Four supply leads enter a pump's terminal box through a threaded hole. Where no cable gland is fitted, this part must seal the hole and each lead to IP54. Distances run outward from the flat inner face of the box's wall, along the hole's axis.
- Hole: 12 mm bore for the first 1.4 mm, widening to 14.5 mm at 2.2 mm. From 4.5 mm on it has an M16 x 1.5 thread, which must stay free.
- The inner face is 19.4 mm wide at the hole. Its side edges are rounded, which leaves 16 mm flat.
- Leads: 3.1 mm across their insulation. A clamp further in holds them on a 5.6 mm circle and takes any pull.
- It is fitted from inside the box, with the leads already through it, and must come out again if an electrician fits a gland.
- Splashes of oil and emulsion, air to 35 °C.
- 6,000 a year.

One rubber part can seal both hole and leads if every fit is tight. The neck is 12.5 mm in the 12 mm bore. The four holes are 2.7 mm for 3.1 mm leads, so the rubber stretches round each one. They lie on a 5.6 mm circle like the clamp's, so the leads keep their spacing. About 1.3 mm of rubber is left between neighbouring holes.

A barb of 14 mm behind the neck holds the part in by 1 mm a side. It starts from an 11 mm nose, which finds the bore and lets the barb squeeze through. A 17 mm flange, 1.5 mm thick, stops it against the inner face, and there it can be gripped to pull it out. It overhangs the flat by 0.5 mm a side, which does no harm, as the neck seals the hole. The barb ends 4.5 mm from that face, just where the thread begins.

NBR stands oil and emulsion. It's compression moulded, parted at the back of the flange. Pins form the holes, and the barb is soft enough to strip out of the cavity.

The model, in OpenSCAD:

```openscad
// Entry grommet. Snapped from inside into the plain seat behind the entry's thread, it seals round the four leads; it comes out where a gland is fitted.

$fn = 96;

ENTRY_SEAT = 12;
GROMMET_NECK = [12.5, 1.7];    // diameter, height
GROMMET_BARB = [14, 4.5];      // diameter, height of the tip
GROMMET_FLANGE = [17, 1.5];    // diameter, thickness
GROMMET_CIRCLE = 2.8;          // radius
LEAD_D = 3.1;
LEAD_GRIP = 0.4;

neck = GROMMET_NECK[0];
grip = GROMMET_NECK[1];
barb = GROMMET_BARB[0];
length = GROMMET_BARB[1];
flange = GROMMET_FLANGE[0];
lip = GROMMET_FLANGE[1];
eps = 0.01;

module grommet() {
    difference() {
        rotate_extrude()
            polygon([
                [0, -lip],
                [flange / 2, -lip],
                [flange / 2, 0],
                [neck / 2, 0],
                [neck / 2, grip],
                [barb / 2, grip + 0.5],
                [ENTRY_SEAT / 2 - 0.5, length],
                [0, length]
            ]);
        for (a = [0 : 90 : 270])
            rotate([0, 0, a])
                translate([GROMMET_CIRCLE, 0, -lip - eps])
                    cylinder(h = lip + length + 2 * eps, d = LEAD_D - LEAD_GRIP);
    }
}

grommet();
```
